This piece stands a 20 kg robot arm on a cart. Heights are from the cart plate; 180° is the cable's side.
- Cart: four M8 on Ø132 at 45°, 135°, 225° and 315°, tightened from above; two Ø8 pins on Ø120 at 90° and 270°.
- First joint, rim at 89.5 mm: pilot Ø110, 3 mm deep; ten M4 on Ø98 in 30° steps, none at 0° and 180°; Ø3 dowel at 180°. A Ø116 ring closes the seam, and the rim may be Ø115.
- Underneath: a Ø108.6 cover with gasket, 2.3 mm thick together, on six M3 on Ø100 from 30°. Heads 1.65 mm high must clear the plate.
- Cable gland M16 × 1.5, 15 mm up; leads go up the middle.
- An earth screw M3 inside, under the cover.
- 150 Nm at peak and 264 Nm when a brake slips, tilting or turning.
- IP54; 5,000 a year.

Nearly every face is round about one axis, so the foot is turned from thick 6061 tube, and holes and scallops are milled.

The outside tapers from Ø149 at the bolts to Ø115 at the joint. Four scallops open it from above down to 14 mm, so that a hexagon key reaches each M8. Their roots stay 58 mm from the axis, just outside the rim. Tilted by 264 Nm along a diagonal, one bolt pulls 264 / 0.132 = 2.0 kN.

The bore is Ø90, which leaves 2 mm beside the M4 threads. Below, a 4.5 mm recess takes cover, gasket and heads, with 0.55 mm to spare.

The gland needs a flat seat on a curved side, so a Ø23 face is cut 71 mm from the axis. Its thread runs right through into the bore. The earth screw sits in a pocket 10 mm up, open to the bore, so that its lug and wire lie clear of the cover.

The part in CadQuery (millimetres):

```python
"""Foot."""

import math
import cadquery as cq

SHOULDER_HEIGHT = 162.5
PITCH = {3: 0.5, 4: 0.7}
LEAD_IN = 0.5
SEAM_ANGLES = [side * a for side in (1, -1) for a in range(30, 180, 30)]
DOWEL_D = 3
DOWEL_DEPTH = 3.5
SEAM_R, SEAM_PILOT_R, SEAM_PILOT, SEAM_RIM = 58, 55, 3, 3
SEAM_CIRCLE, SEAM_SCREW, SEAM_SHANK = 49, 4, 13.2
SEAM_PORT_R = SEAM_R - 0.5
SEAM_THREAD = round(SEAM_SHANK - SEAM_PILOT - SEAM_RIM + 2.5 * PITCH[SEAM_SCREW], 1)
JOINT_CENTRE = 73
FOOT_R, FOOT_RIM, FOOT_BORE_R = 74.5, 16, 45
FOOT_HEIGHT = SHOULDER_HEIGHT - JOINT_CENTRE
BOLT_CIRCLE, BOLT_HOLE, BOLT_SEAT, SCALLOP, SCALLOP_FLARE = 66, 8.5, 14, 18, 30
FOOT_RECESS_R = 54.5
FOOT_RECESS = 4.5
FOOT_SCREW_CIRCLE = 50
FOOT_SCREW_ANGLES = range(30, 360, 60)
FOOT_THREAD = 7
FOOT_PIN_D, FOOT_PIN_CIRCLE, FOOT_PIN_DEPTH = 8, 60, 8
GLAND_D = 16
GLAND_Z = 15
GLAND_FACE = 71
GLAND_SPOT = 23
GLAND_DEPTH = GLAND_FACE - FOOT_BORE_R + 1  # opens into the round bore over its whole width
EARTH_CIRCLE = 48
EARTH_ANGLE = 120
EARTH_SEAT = 10
EARTH_POCKET = 6.5


def polar(r, angle):
    return r * math.cos(math.radians(angle)), r * math.sin(math.radians(angle))


def turned(points):
    """The closed outline through points (radius, z), revolved about z."""
    return cq.Workplane("XZ").polyline(points).close().revolve(360, (0, 0, 0), (0, 1, 0))


def drilled(d, thread):
    """Depth of the core hole under a blind thread."""
    return thread + 2 * PITCH[d]


def tapped_hole(d, thread):
    """The room of a blind thread that goes down from z = 0, with its core hole."""
    core, deep = (d - PITCH[d]) / 2, drilled(d, thread)
    return turned([(0, 0), (d / 2, 0), (d / 2, -thread), (core, -thread), (core, -deep), (0, -deep - 0.36 * core)])


def port_cut():
    """What is machined out of a port whose rim is z = 0: face, pilot recess, ten threads and the dowel's hole."""
    cut = turned([
        (0, -SEAM_PILOT), (SEAM_PILOT_R, -SEAM_PILOT), (SEAM_PILOT_R, -LEAD_IN), (SEAM_PILOT_R + LEAD_IN, 0),
        (SEAM_R + 1, 0), (SEAM_R + 1, 2), (0, 2),
    ])
    hole = tapped_hole(SEAM_SCREW, SEAM_THREAD)
    for a in SEAM_ANGLES:
        cut = cut.union(hole.translate((*polar(SEAM_CIRCLE, a), -SEAM_PILOT)))
    dowel = cq.Workplane("XY", origin=(-SEAM_CIRCLE, 0, -SEAM_PILOT)).circle(DOWEL_D / 2).extrude(-DOWEL_DEPTH)
    return cut.union(dowel)


FOOT_OUTSIDE = [(FOOT_R - LEAD_IN, 0), (FOOT_R, LEAD_IN), (FOOT_R, FOOT_RIM), (SEAM_PORT_R, FOOT_HEIGHT - 4), (SEAM_PORT_R, FOOT_HEIGHT)]
FOOT_INSIDE = [(FOOT_RECESS_R + 0.3, 0), (FOOT_RECESS_R, 0.3), (FOOT_RECESS_R, FOOT_RECESS), (FOOT_BORE_R, FOOT_RECESS), (FOOT_BORE_R, FOOT_HEIGHT)]
FOOT_SCREWS = [polar(FOOT_SCREW_CIRCLE, a) for a in FOOT_SCREW_ANGLES]
BOLT_ANGLES = (45, 135, 225, 315)
SCALLOP_CIRCLE = SEAM_R + SCALLOP / 2


def scallop_flank(r):
    """One flank of a scallop on the x axis whose root has the radius r: where it leaves the root, and its end outside the foot."""
    (x, y), (out, aside) = polar(r, 90 + SCALLOP_FLARE), polar(SCALLOP + 2, SCALLOP_FLARE)
    return (SCALLOP_CIRCLE + x, y), (SCALLOP_CIRCLE + x + out, y + aside)


def scallop():
    (x, y), (out, aside) = scallop_flank(SCALLOP / 2)
    return (
        cq.Workplane("XY", origin=(0, 0, BOLT_SEAT))
        .moveTo(x, -y)
        .lineTo(out, -aside)
        .lineTo(out, aside)
        .lineTo(x, y)
        .threePointArc((SEAM_R, 0), (x, -y))
        .close()
        .extrude(FOOT_HEIGHT)
    )


foot = turned([*FOOT_OUTSIDE, *FOOT_INSIDE[::-1]])
foot = foot.cut(port_cut().translate((0, 0, FOOT_HEIGHT)))

for a in BOLT_ANGLES:
    foot = foot.cut(scallop().rotate((0, 0, 0), (0, 0, 1), a))

earth_inner = FOOT_BORE_R - EARTH_POCKET
earth_pocket = (
    cq.Workplane("XY")
    .center(*polar((earth_inner + EARTH_CIRCLE) / 2, EARTH_ANGLE))
    .slot2D(EARTH_CIRCLE - earth_inner + EARTH_POCKET, EARTH_POCKET, EARTH_ANGLE)
    .extrude(EARTH_SEAT)
)
foot = foot.cut(earth_pocket)

screw_hole = tapped_hole(3, FOOT_THREAD).rotate((0, 0, 0), (1, 0, 0), 180)
for place in [(*polar(EARTH_CIRCLE, EARTH_ANGLE), EARTH_SEAT), *((x, y, FOOT_RECESS) for x, y in FOOT_SCREWS)]:
    foot = foot.cut(screw_hole.translate(place))

bolt_holes = (
    cq.Workplane("XY")
    .pushPoints([polar(BOLT_CIRCLE, a) for a in BOLT_ANGLES])
    .circle(BOLT_HOLE / 2)
    .extrude(FOOT_HEIGHT)
)
pin_holes = (
    cq.Workplane("XY")
    .pushPoints([(0, FOOT_PIN_CIRCLE), (0, -FOOT_PIN_CIRCLE)])
    .circle(FOOT_PIN_D / 2)
    .extrude(FOOT_PIN_DEPTH)
)
foot = foot.cut(bolt_holes).cut(pin_holes)

for d, depth in ((GLAND_SPOT, -10), (GLAND_D, GLAND_DEPTH)):
    foot = foot.cut(cq.Workplane("YZ", origin=(-GLAND_FACE, 0, GLAND_Z)).circle(d / 2).extrude(depth))

result = foot
```
